Each spray pump has a dry motor winding around a plastic can. Your part encloses that winding, holds it still and keeps water out.

Measure along the pump's axis from the outer face of its mounting plate. The winding is 51.2 mm across and 26 long, and sits from 4 to 30 mm. Its bore slips over the can with only 0.08 mm round it at the near end. The can ends at 42 mm. An O-ring with a mean diameter of 54 mm stands 0.5 mm proud of the plate. Four 3.5 mm tapping screws, 46 mm apart in a square, pass through into the pump. The 4.5 mm lead leaves on the axis through a snap-in gland made for a 12 mm hole in a 2.5 mm wall; leave at least 20 mm beyond the can for gland and bend.

The winding gives off 19 W and twists with 0.4 N m at most. Outside are rotor downwash, chemicals and water jets. 20,000 a year.

A cup closes the winding's room with one joint and one hole. It is moulded in PA6-GF30, drawn along its axis.

The bore tapers from 52 to about 51 mm with the draft, so the 51.2 mm winding slides in with about 0.35 mm round its near end and 0.06 mm round its far end, and is glued there. The plain bore has no stop: alone, the winding could slide 5 mm too deep, or set with its near end 0.35 mm off centre and foul the can. So while the glue sets, a jig that stands on the foot, with a mandrel in the winding's bore, must hold it square and 4 mm deep. The glue has an easy task: 0.4 N m at a radius of 25.6 mm is 16 N.

The foot is a flat ring from 52 to 57 mm across, which lands on the O-ring. Around it a 58 mm square flange, 4 mm thick, takes the four screws.

Beyond the winding the cup narrows to a crown 67 mm from the plate. That leaves 22 mm inside, past the can, for the gland and the lead's bend. The crown's wall is 2.5 mm, as the gland wants.

Plastic conducts poorly, so area must help. Twelve ribs, 3 mm thick and 47 long, nearly double the outer surface of the cup's wide part in the downwash. They stand in groups of three, which leaves the corners free for the screwdriver.

The part in CadQuery (millimetres):

```python
"""Pump cover. z runs outward along the pump's axis; the outer face of the mounting plate (the guard) lies at z = 75."""

import math
import cadquery as cq

COVER_WALL = 2.5
GUARD_X = 71
GUARD_T = 4
PUMP_SCREWS = [(x, y) for x in (-23, 23) for y in (-23, 23)]
INSIDE_R = 1.3

COVER_TOP = 142
GLAND_HOLE = 12

foot = GUARD_X + GUARD_T

# half a section: (radius, z) or (radius, z, corner radius)
section = [
    (26, foot),
    (28.6, foot),
    (28.1, 126, 4),
    (19, 128, INSIDE_R),
    (18, COVER_TOP, 3),
    (0, COVER_TOP),
    (0, COVER_TOP - COVER_WALL),
    (15.7, COVER_TOP - COVER_WALL, INSIDE_R),
    (16.7, 125.7, 3),
    (25.45, 123.7, INSIDE_R),
]
profile = cq.Sketch().polygon([p[:2] for p in section + section[:1]])
for p in section:
    if len(p) > 2:
        corner = cq.selectors.NearestToPointSelector((p[0], p[1], 0))
        profile = profile.reset().vertices(corner).fillet(p[2])
profile = profile.reset()

cover = cq.Workplane("XZ").placeSketch(profile).revolve(360, (0, 0, 0), (0, 1, 0))

# cooling ribs
rib = (
    cq.Workplane("XY", origin=(0, 0, foot))
    .center(31.5, 0)
    .rect(9, 3)
    .extrude(122 - foot, taper=0.6)
)
for turn in range(0, 360, 90):
    for fan in (-20, 0, 20):
        cover = cover.union(rib.rotate((0, 0, 0), (0, 0, 1), turn + fan))

# the long edges where the ribs meet the wall
cover = (
    cover.edges()
    .filter(lambda e: e.Length() > 40 and 27 < math.hypot(e.Center().x, e.Center().y) < 30)
    .fillet(INSIDE_R)
)

flange = (
    cq.Workplane("XY", origin=(0, 0, foot))
    .placeSketch(cq.Sketch().rect(58, 58).vertices().fillet(6).reset())
    .extrude(4, taper=1)
    .cut(cq.Workplane("XY", origin=(0, 0, 60)).circle(53 / 2).extrude(30))
)
screws = cq.Workplane("XY", origin=(0, 0, 60)).pushPoints(PUMP_SCREWS).circle(3.8 / 2).extrude(30)
gland = cq.Workplane("XY", origin=(0, 0, COVER_TOP - 4)).circle(GLAND_HOLE / 2).extrude(4)

result = cover.union(flange).cut(screws).cut(gland)
```
